We need a clamp that holds a carbon frame tube between the two hub plates of a drone. The tube is 30 mm outside, ground to h9, and runs level, midway between the plates, whose facing surfaces are 35 mm apart. The clamp also keeps the plates at that distance.

Two M4 bolts pass upright through both plates, 21 mm to each side of the tube's axis. Along the tube there is space for 14 mm. Toward the hub's centre a splash wall stands near, so stay within 26.5 mm of the tube's axis on that side.

At full thrust a leg under the clamp pulls down with up to 130 N. The tube must neither slide nor turn, and its skin must not be scored. Used outdoors, in spray. Six per drone, 900 a year.

The plates fix the height, so I make a plain block, 35 mm high, 52 mm across the tube and 12 mm along it. It is milled from 6061 and anodised.

The bore is 30.05 mm, with 0.5 mm lead-ins so that its edges don't score the tube. A 3 mm slit runs from the bore to one end only. The bolt on that side pinches the tube, while the other goes through solid metal and keeps the plates 35 mm apart. Slitting both sides would leave two loose halves.

Each 4.5 mm bolt hole leaves 3.7 mm of metal to the bore and 2.75 mm to the end. Above and below the tube the wall is 2.5 mm, backed by the plates. The 130 N spreads over 30 x 12 mm of tube, only 0.36 MPa.

The model, in CadQuery:

```python
"""Lower clamp."""

import cadquery as cq

CLAMP_H = 35
TUBE_D = 30
SEAT_PLAY = 0.05
SEAT_D = TUBE_D + SEAT_PLAY
LEAD_IN = 0.5
CLEAR = {3: 3.4, 4: 4.5, 5: 5.5, 8: 9}  # ISO 273 medium
CLAMP_T, CLAMP_BOLT, CLAMP_END = 12, 21, 5
SLIT = 3

bolts = (-CLAMP_BOLT, CLAMP_BOLT)
inner = min(bolts) - CLAMP_END

slit = cq.Workplane("XY").box(-inner + 1, CLAMP_T, SLIT).translate(((inner - 1) / 2, 0, 0))

# the tube's seat, with a 45 degree lead-in at both ends
seat = (
    cq.Workplane("XY")
    .polyline(
        [
            (0, -CLAMP_T / 2),
            (SEAT_D / 2 + LEAD_IN, -CLAMP_T / 2),
            (SEAT_D / 2, -CLAMP_T / 2 + LEAD_IN),
            (SEAT_D / 2, CLAMP_T / 2 - LEAD_IN),
            (SEAT_D / 2 + LEAD_IN, CLAMP_T / 2),
            (0, CLAMP_T / 2),
        ]
    )
    .close()
    .revolve(360, (0, 0, 0), (0, 1, 0))
)

clamp = (
    cq.Workplane("XY")
    .box(-2 * inner, CLAMP_T, CLAMP_H)
    .edges("|Y")
    .fillet(1.5)
    .cut(slit)
    .cut(seat)
    .faces(">Z")
    .workplane(origin=(0, 0, 0))
    .pushPoints([(x, 0) for x in bolts])
    .hole(CLEAR[4])
)

result = clamp
```
